This part opens and shuts a 172 bar gas valve by a quarter turn, and carries the handle's torque of up to 2 N m down to the closure. Measured up from the closure's centre, it turns in a PTFE packing from -4.25 to 4.25 with an 8 mm spherical pocket, 7 mm bores above and below, and 3.8 mm windows on four sides, two of which feed a 3.2 mm flow path; its foot runs in a 7.06 mm sump with its floor at -5.65, and must be able to follow the packing down by 0.4 mm. Above sit a gland with a 7.06 mm bore that narrows at 45° from 5.52 to a 6 mm bore, a bolt with a 6.1 mm bore up to 25.9, and a handle with a 6 mm D-shaped bore, flat 2.03 off the axis, from 26.6 to 36.9. Gas below can lift it with 660 N, the handle may be shoved sideways with 150 N at 35 mm, and we need 5,000 a year.

One turned piece of cold-drawn 316 does the whole job, so there is no play between stem and ball. The ball is 8 mm with 7 mm trunnions, cross-drilled 3.2 mm to match the flow path. The bore's mouths are rounded 0.2 mm so that they don't shave the PTFE as they pass the windows.

The foot ends at -5.2, which leaves 0.45 mm to sink. At 5.4 mm the upper trunnion narrows by a 45° cone to a 5.94 mm stem. The cone leads the packing on in assembly, and after 0.15 mm of lift it seats in the gland, so gas cannot blow the stem out.

A 150 N shove at 35 mm bends the stem above the gland with about 150 × 28 = 4,200 N mm, or 204 MPa, against a yield of 450. A flat 2 mm off the axis and 10.5 mm long drives the handle and fits it one way only.

CAD program (CadQuery, mm):

```python
"""Ball stem."""

import cadquery as cq

ORIFICE, MOUTH_R, BALL_D, TRUNNION_D, STEM_D = 3.2, 0.2, 8, 7, 6
TRUNNION_FOOT, TRUNNION_TOP, FLAT_Y, FLAT_L = -5.2, 5.4, 2, 10.5
PLAY = 0.06
EDGE = 0.3
HANDLE_Z = 31.4
HUB_H = 11.2
RECESS_H = 6.4
INSERT_H = 10.3
SHOULDER_H = (TRUNNION_D - STEM_D + PLAY) / 2
INSERT_Z = RECESS_H - HUB_H
STEM_TOP = HANDLE_Z + INSERT_Z + INSERT_H

trunnion, stem = TRUNNION_D / 2, (STEM_D - PLAY) / 2

# the conical shoulder leads the packing on, and is the stem's thrust face
ball_stem = (
    cq.Workplane("XZ")
    .polyline([(0, TRUNNION_FOOT), (trunnion - EDGE, TRUNNION_FOOT), (trunnion, TRUNNION_FOOT + EDGE), (trunnion, TRUNNION_TOP),
               (stem, TRUNNION_TOP + SHOULDER_H), (stem, STEM_TOP - EDGE), (stem - EDGE, STEM_TOP), (0, STEM_TOP)])
    .close()
    .revolve(360, (0, 0), (0, 1))
)
ball = cq.Workplane("XY").sphere(BALL_D / 2).rotate((0, 0, 0), (0, 0, 1), 90)
ball_stem = ball_stem.union(ball)

# bore, with mouths rounded so that they don't shave the packing
bore = cq.Workplane("YZ").circle(ORIFICE / 2).extrude(BALL_D, both=True)
ball_stem = (
    ball_stem.cut(bore)
    .edges("%CIRCLE")
    .edges(cq.selectors.RadiusNthSelector(0))
    .fillet(MOUTH_R)
)

# flat for the handle
flat = (
    cq.Workplane("XY", origin=(0, -FLAT_Y - STEM_D / 2, STEM_TOP))
    .rect(STEM_D, STEM_D)
    .extrude(-FLAT_L)
)
result = ball_stem.cut(flat)
```
